One deck per radiotherapy head, 400 a year, carries the moving pieces that shape the beam. Positions are from the beam axis.

- It hangs on four pillars with M10 threaded ends, at ±70 mm across and ±268 mm along.
- On top, two profile rails 500 mm long run across, at ±125 mm. Underneath, two more run along, at ±125 mm. All have M5 screws every 60 mm.
- The blocks on the lower rails carry jaws that pass 9 mm under the deck, right below the pillars.
- The largest field is a square of 170 mm at this level and must pass freely.
- Cables must cross from one side to the other.
- The head's round cover has an inner radius of 338 mm and needs support here.
- The load is 110 kg, at any angle.

Leaves and jaws are all located from this plate, so it is one flat piece: mild steel 12 mm thick, laser-cut, with the holes drilled and tapped afterwards.

Its outline is a circle of 338 mm radius. The cover lies against the rim and is screwed into it. A 200 mm square window leaves 15 mm round the field. Cables pass through two 16 mm holes; two of 30 mm, at 250 mm radius, are spare.

Between the pillars the deck spans 536 mm. At its narrowest, beside the window, about 400 mm of width is left. The load bends it with 1,079 N × 536 / 4 = 145 N m, or 15 MPa, and it sags about 0.3 mm at most, before counting the rails' stiffness.

The rail threads go right through the 12 mm. The four M10 holes are countersunk from below, because a cap head 10 mm high would hit the jaws passing at 9 mm.

The part in OpenSCAD (millimetres):

```openscad
// Head deck.

$fn = 360;

COVER_T = 4;
HEAD_R = 342;
DECK_T = 12;

// the laser-cut blank, without the 16 mm cable holes, the M10 holes and the threads
linear_extrude(DECK_T)
    difference() {
        circle(HEAD_R - COVER_T);
        offset(r = 15) square(200 - 2 * 15, center = true);
        for (a = [0, 180])
            rotate(a) translate([250, 0]) circle(15);  // cable ways
    }
```
